At both ends of its swing, a robot's lower arm must meet the frame softly. The arm carries a cast lug for this, 22 mm high. Measured from the swing axis, the lug widens from 36 mm at 131 mm radius to 69 mm at 175 mm, and has an M8 thread in its top at 152 mm. About a degree past either working end, a flat stop on the frame comes almost parallel to the lug's flank, some 9 mm from it. The stop reaches out to 172 mm radius and down to 4 mm above the lug's foot. The drive can then push with 3,000 N m. The place is hosed and may see oil; 1,500 buffers a year, changed by the customer's fitter.

A pad on each flank would need two fixings that pull in shear. I make one cap that slips over the whole lug, so that the iron takes the push and one M8 screw with a large washer only keeps the cap on. The screw goes in with threadlocker, as it clamps on rubber and soon loses its tension. It is compression-moulded in NBR, which stands oil.

The flanks are 9 mm thick and parallel to the lug's, so that the stop lands nearly flat. The ends are 4 mm and the top 3 mm, as nothing strikes them. The hollow has 2° of draft and the outside 1°, for the mould.

At 152 mm radius the push is 3,000 / 0.152 = 19.7 kN. Over roughly 42 × 19 mm that is about 25 MPa, too much for rubber to bear often. The cap softens an occasional contact and is a wearing part.

The part in OpenSCAD (millimetres):

```openscad
/* Buffer. The origin lies on the swing axis, which is y; z is the radius through the lug's middle.
The lug stands along y, from its foot at -116 to its top at -94. */

$fn = 96;
eps = 0.01;

CLEARANCE_8 = 9;

FACE_3 = -118;
STOP_RADIUS_2 = 152;
STUD = 24;
// the buffer is a rubber cap on a cast lug
BUFFER_SCREW = [0, STOP_RADIUS_2];
BUFFER_SEAT = FACE_3 + STUD;
BUFFER_CAP = 3;
// corners (x, z, corner radius)
BUFFER_LUG = [[-18, 131, 5], [18, 131, 5], [34.3, 175, 5], [-34.3, 175, 5]];
BUFFER = [[-26.2, 127, 6], [26.2, 127, 6], [45.4, 179, 6], [-45.4, 179, 6]];

function xy(p) = [p[0], p[1]];
function unit(v) = v / norm(v);

// The centre of the rounding at corner i.
function centre(corners, i) =
    let (
        n = len(corners),
        p = xy(corners[i]),
        u = unit(xy(corners[(i + 1) % n]) - p),
        v = unit(xy(corners[(i + n - 1) % n]) - p)
    )
    p + (u + v) * corners[i][2] / abs(cross(u, v));

// A round pin that narrows from radius r at its foot to a rounded end; below lengthens it under the foot.
module pin(r, height, edge, draft, below = 0) {
    middle = [r - (edge + (height - edge) * sin(draft)) / cos(draft), height - edge];
    steps = 24;
    rotate_extrude()
        polygon(concat(
            [[0, -below], [r + below * tan(draft), -below]],
            [for (i = [0:steps])
                let (a = draft + (90 - draft) * i / steps)
                middle + edge * [cos(a), sin(a)]],
            [[0, height]]
        ));
}

// A solid along y that narrows from the parting at start to its end, whose edge is rounded.
module drafted(corners, start, end, edge, draft, below = 0) {
    hull()
        for (i = [0:len(corners) - 1]) {
            c = centre(corners, i);
            translate([c[0], start, c[1]])
                rotate([-90, 0, 0])
                    pin(corners[i][2], end - start, edge, draft, below);
        }
}

// Round cast boss along y; diameter holds at its end. It runs over by eps at both ends.
module boss(start, end, spot, diameter, draft = 2) {
    height = end - start;
    translate([spot[0], start - eps, spot[1]])
        rotate([-90, 0, 0])
            cylinder(
                h = height + 2 * eps,
                d1 = diameter + 2 * (height + eps) * tan(draft),
                d2 = diameter - 2 * eps * tan(draft)
            );
}

module buffer_lug() {
    drafted(BUFFER_LUG, FACE_3 + 2, BUFFER_SEAT, 2, draft = 2, below = eps);
}

module buffer_outside() {
    drafted(BUFFER, FACE_3 + 2, BUFFER_SEAT + BUFFER_CAP, 2, draft = 1);
}

module buffer_hollow() {
    buffer_lug();
    boss(BUFFER_SEAT, BUFFER_SEAT + BUFFER_CAP, BUFFER_SCREW, CLEARANCE_8);
}

difference() {
    buffer_outside();
    buffer_hollow();
}
```
